Four posts hang from the lifting deck of a robot and slide in fixed bushes, so that the deck rises straight. 1200 a year.

Datum: underside of the rail that carries the post, deck down.
- Rail 19 mm thick. Its underside has a slot 14.4 mm wide and 4 mm deep; above it is a 9 mm hole, counterbored from the top 15 mm wide and 9 mm deep.
- The post must not turn in the rail.
- Bronze bush, bore 20.02 mm, from 24.6 to 49.6 mm below the datum, with a rubber wiper above it.
- Stroke 50 mm upward; the bush must stay filled.
- The deck bends under load, so the post may lean by 7 mrad and must not jam.
- A sensor of 4 mm range looks up from 127.5 mm below the datum and must see the post's foot.
- Side load 160 N at the bush.

The sensor fixes the length. The post ends 125 mm below the rail, 2.5 mm above the sensor; with the deck up it still reaches 25 mm past the bush.

Leaning by 7 mrad over a 25 mm bush takes about 0.18 mm of play, which a 19.8 mm post would give. That covers the tilt alone. The post leans with the rail, and opposite posts lean opposite ways as the deck bends. The rail tilts about the deck plate on top of it, 22 mm above the datum. With the deck up, the bush ends 99.6 mm below the rail, so 7 mrad over 121.6 mm moves the post 0.85 mm sideways there. At 19.8 mm it would have 0.11 mm of room and bind below 1 mrad. So I grind the post to 18.2 mm over the chrome, which gives 1.8 mm of play, or 0.91 mm each way. I ask the guide's designer for a wiper with a bevelled mouth and a soft lip, 16 mm wide when free, which still touches all round when the post stands 0.91 mm off centre. The deck can then wander by 0.9 mm each way, and turn a little. The posts stand 148 mm from its middle and the lift's cranks reach out to 198 mm, so the turn moves its tracks 1.2 mm sideways there. I ask the lift's designer to set the tracks 1.5 mm off the cranks, in place of 1 mm. C45 is induction hardened and hard chromed because the bush and wiper rub on it at every lift.

With the deck up, 160 N acts 87 mm below the rail: 14 N·m, or 31 MPa at the threaded, flatted head. The diameter serves guidance more than strength.

Two flats, 14 mm apart, enter the slot. They hold the post while an M8 screw is tightened from above, and the slot lets it shift to find its bush. At 18.2 mm it needs a setting sleeve in the bush for that, until rail and deck are screwed tight; the deck then lifts off with its posts, the sleeves come out and the wipers go in. The lid over the guides goes on only after that, as its 24 mm holes don't pass a 28 mm wiper. The thread is 17 mm deep. A slim taper at the foot leads it through the wiper; it ends 16.2 mm wide, just over the free lip, so the wiper's mouth is bevelled to let it in.

CAD program (FreeCAD, mm):

```python
"""Guide post. Its two flats stand in a slot of the rail, which holds it against the screw's torque and lets it find its bush."""

import FreeCAD as App
import Part
from FreeCAD import Vector

SIDES = (1, -1)  # the flat on +x, then the one on -x
POST_D = 20
POST_L = 125


def turned(profile):
    """Revolves a half section of (radius, z) corners about z."""
    points = [Vector(r, 0, z) for r, z in profile]
    face = Part.Face(Part.makePolygon(points + points[:1]))
    return face.revolve(Vector(0, 0, 0), Vector(0, 0, 1), 360)


def tap(shape, top, size, depth):
    """Blind thread down the z axis from top, drilled three pitches deeper."""
    d = size - PITCH[size]
    bottom = top - depth - 3 * PITCH[size]
    return shape.cut(turned([
        (0, top),
        (size / 2, top),
        (size / 2, top - depth),
        (d / 2, top - depth),
        (d / 2, bottom),
        (0, bottom - 0.3 * d),
    ]))


PITCH = {3: 0.5, 4: 0.7, 5: 0.8, 6: 1, 8: 1.25}
# The post leans with the rail: with the deck up, 7 mrad moves it 0.85 at the bush's lower end, where 1.8 of play leaves it 0.9 each way
POST_FIT, POST_THREAD, POST_FLATS, POST_SINK = POST_D - 1.8, 17, 14, 4
POST_PROFILE = [(0, -POST_L), (POST_FIT / 2 - 1, -POST_L), (POST_FIT / 2, 3 - POST_L), (POST_FIT / 2, POST_SINK - 0.5), (POST_FIT / 2 - 0.5, POST_SINK), (0, POST_SINK)]

part = turned(POST_PROFILE)
for side in SIDES:
    x = side * (POST_FLATS + POST_D) / 2
    part = part.cut(Part.makeBox(POST_D, POST_D, POST_D, Vector(x - POST_D / 2, -POST_D / 2, -0.5)))
part = tap(part, POST_SINK, 8, POST_THREAD)

result = part
Part.show(result)
```
